Wheel centre for a 120 g desk robot; learners also build bricks onto it. Positions are from the wheel's middle plane, outward positive.

- Axle: a cross 4.8 mm over its tips, with 1.8 mm arms, from −5.9 to 0.5 mm. Each tip has a rib 0.02 mm high. An 8 mm shoulder stops the hub at −5.9 mm. A 2.7 mm screw head stands beyond the axle's end, to 1.7 mm.
- The hub goes on and off by hand with 30 to 50 N and must not slip round at 0.14 N m.
- Tyre: rubber, 13.4 mm wide. Its bore is 49.0 mm over the middle 5.6 mm, widening to 52.0 mm at 11.2 mm width and 53.2 mm at the edges. It needs about 0.6 mm of stretch on the radius.
- Brick pins: four 4.9 mm holes, 8 mm from the axis, at right angles.
- The gearmotor's face is at −11 mm.
- Weight carried: 0.6 N. Make 20,000 a year.

I mould the rim in ABS, which keeps its size well enough for push fits and brick holes.

The cross hole decides the feel. It is free on the arms' flanks, at 1.84 mm, and tight only across the tips, at 4.79 mm over a 5.6 mm length. Torque goes through the flanks, while the axle's ribs set the push force. A lead-in opens the inner end, and the outer end is relieved. The screw head passes through the hole.

Five bosses and thin ribs form the hub instead of a solid block, which would sink as it cooled. The pin holes are narrowest near mid-length and open both ways, so core pins from both mould halves can draw. Their seats, on the outer face only, are 5.9 mm across and 0.4 mm deep.

Four spokes are channels with 1 mm walls and a 1.3 mm floor, open outward so they need no slide. The tyre's well does need two. Its floor is 50.2 mm across, 1.2 mm over the tyre's bore, and the lips are 53.2 mm.

CAD program (CadQuery, mm):

```python
"""Rim."""

import math
import cadquery as cq

DRAFT = 0.6  # on the star and the ribs; twice this on the spokes
LEAD_IN = 0.3  # depth of the lead-in at the cross hole's inner end
TYRE_W = 13.4
RIM_R = 26.6
RIM_LIP_R = 25.2
RIM_INNER_R = 23.4
WELL_R = 25.1  # the tyre's bead lies in this well
WELL_W = (5.6, 11.2)  # at its floor, at its top
HUB_Z = (-5.9, 2.3)
HUB_BACK_Z = -4.4
SPOKE_Z = (-3.3, 1.9)
SPOKE_W = 4.6
SPOKE_WALL = 1
HUB_DRAFT = 1
HUB_BLEND = 0.8
SPOKE_FLOOR = 1.3
HUB_WAIST_R, HUB_WAIST_AT = 11, 13.2  # the hollow sweep between two bosses, and its centre
BOSS_D = (6.8, 7.2)  # the middle one, the four round it
BRICK_PITCH = 8  # building-brick standard: 4.9 pin holes on an 8 grid, 4.8 cross axle with 1.8 arms
PIN_HOLE_D = 4.9
PIN_SEAT_D, PIN_SEAT_DEPTH = 5.9, 0.4  # the counterbore is smaller and shallower than the standard's
CROSS_D, CROSS_ARM, CROSS_ROOT_R = 4.8, 1.8, 0.5
CROSS_PLAY, CROSS_GRIP, CROSS_GRIP_L = 0.04, 0.01, 5.6  # the hub's cross hole is free on the arms' flanks and tight across their tips, over this length
HUB_WAIST_Z = HUB_Z[0] + 0.3 + CROSS_GRIP_L / 2  # the holes are narrowest here


def level(z):
    return cq.Workplane("XY", origin=(0, 0, z))


def discs(diameter, z, places=((0, 0),)):
    return level(z).pushPoints(places).circle(diameter / 2)


def polar(radius, degrees):
    return radius * math.cos(math.radians(degrees)), radius * math.sin(math.radians(degrees))


def cross(z, height, play=0, across=CROSS_D):
    """The building-brick cross axle."""
    arm = CROSS_ARM + play
    return (
        level(z).rect(2 * CROSS_D, arm).extrude(height)
        .union(level(z).rect(arm, 2 * CROSS_D).extrude(height))
        .edges("|Z")
        .filter(lambda e: math.hypot(e.Center().x, e.Center().y) < CROSS_ARM)
        .fillet(CROSS_ROOT_R)
        .intersect(discs(across, z).extrude(height))
    )


def hub_plate(z, height, inset=0):
    """The star between the four pin bosses."""
    centres = [(i * HUB_WAIST_AT, j * HUB_WAIST_AT) for i, j in ((1, 1), (-1, 1), (-1, -1), (1, -1))]
    points = [point for k, centre in enumerate(centres) for point in (polar(BRICK_PITCH, 90 * k), centre)]
    sweeps = discs(2 * (HUB_WAIST_R + inset), z, centres).extrude(height, taper=-DRAFT)
    return level(z).polyline(points).close().extrude(height).cut(sweeps)


def spokes(z, width, start):
    """Four bars from the radius start into the rim's wall."""
    end = RIM_INNER_R + 0.8
    return level(z).polarArray((start + end) / 2, 0, 360, 4).rect(end - start, width)


def rim_seat():
    """The line on which tyre and rim meet, as (radius, z)."""
    half = [(RIM_R, TYRE_W / 2), (RIM_R, WELL_W[1] / 2), (WELL_R, WELL_W[0] / 2)]
    return half + [(r, -z) for r, z in reversed(half)]


inner, outer = HUB_Z
back, face = SPOKE_Z
floor = HUB_BACK_Z + SPOKE_FLOOR
holes = [polar(BRICK_PITCH, 90 * k) for k in range(4)]

# Spokes: channels that open outward
rim = (
    spokes(face, SPOKE_W, BRICK_PITCH)
    .extrude(back - face, taper=2 * DRAFT)
    .faces("<Z")
    .edges()
    .filter(lambda e: e.Length() > 2 * SPOKE_W)
    .fillet(0.5)
)
channels = spokes(face, SPOKE_W - 2 * SPOKE_WALL, BRICK_PITCH + 2).extrude(back + SPOKE_FLOOR - face, taper=2 * DRAFT)
rim = rim.cut(channels)

# Felloe with the well for the tyre
felloe = (
    cq.Workplane("XZ")
    .polyline(rim_seat() + [(RIM_LIP_R, -TYRE_W / 2), (RIM_INNER_R + 0.15, back - 0.2), (RIM_INNER_R, face), (RIM_LIP_R, TYRE_W / 2)])
    .close()
    .revolve(360, (0, 0, 0), (0, 1, 0))
)
rim = rim.union(felloe)

# Hub: a hollow star and five bosses, tied by ribs
star = hub_plate(face, HUB_BACK_Z - face).faces("<Z").edges("not %LINE").fillet(HUB_BLEND)
pockets = hub_plate(face, floor - face, SPOKE_WALL)
rim = rim.union(star).cut(pockets)
for end in HUB_Z:
    rim = rim.union(discs(BOSS_D[0], floor).extrude(end - floor, taper=HUB_DRAFT))
for end in HUB_Z:
    rim = rim.union(discs(BOSS_D[1], face, holes).extrude(end - face, taper=HUB_DRAFT))
# Toward the pockets the four bosses lean the other way
outward = discs(BOSS_D[1] + 0.2, floor, holes).extrude(face - floor, taper=HUB_DRAFT)
for hollow in (pockets, channels):
    rim = rim.union(outward.intersect(hollow))
for width, length in ((1.6, BRICK_PITCH + 2), (BRICK_PITCH + 2, 1.6)):
    for end in (face, inner + 0.4):
        rim = rim.union(level(floor).rect(width, length).extrude(end - floor, taper=DRAFT))
for end in HUB_Z:
    rim = rim.cut(discs(PIN_HOLE_D, HUB_WAIST_Z, holes).extrude(end - HUB_WAIST_Z, taper=-0.8))
rim = rim.cut(discs(PIN_SEAT_D, outer, holes).extrude(-PIN_SEAT_DEPTH))
rim = rim.cut(cross(inner, outer - inner, CROSS_PLAY, CROSS_D - CROSS_GRIP))
rim = rim.cut(cross(inner, LEAD_IN, 0.4, CROSS_D + 0.4))  # lead-in
rim = rim.cut(cross(outer, HUB_WAIST_Z + CROSS_GRIP_L / 2 - outer, 0.2, CROSS_D + 0.2))

result = rim
```
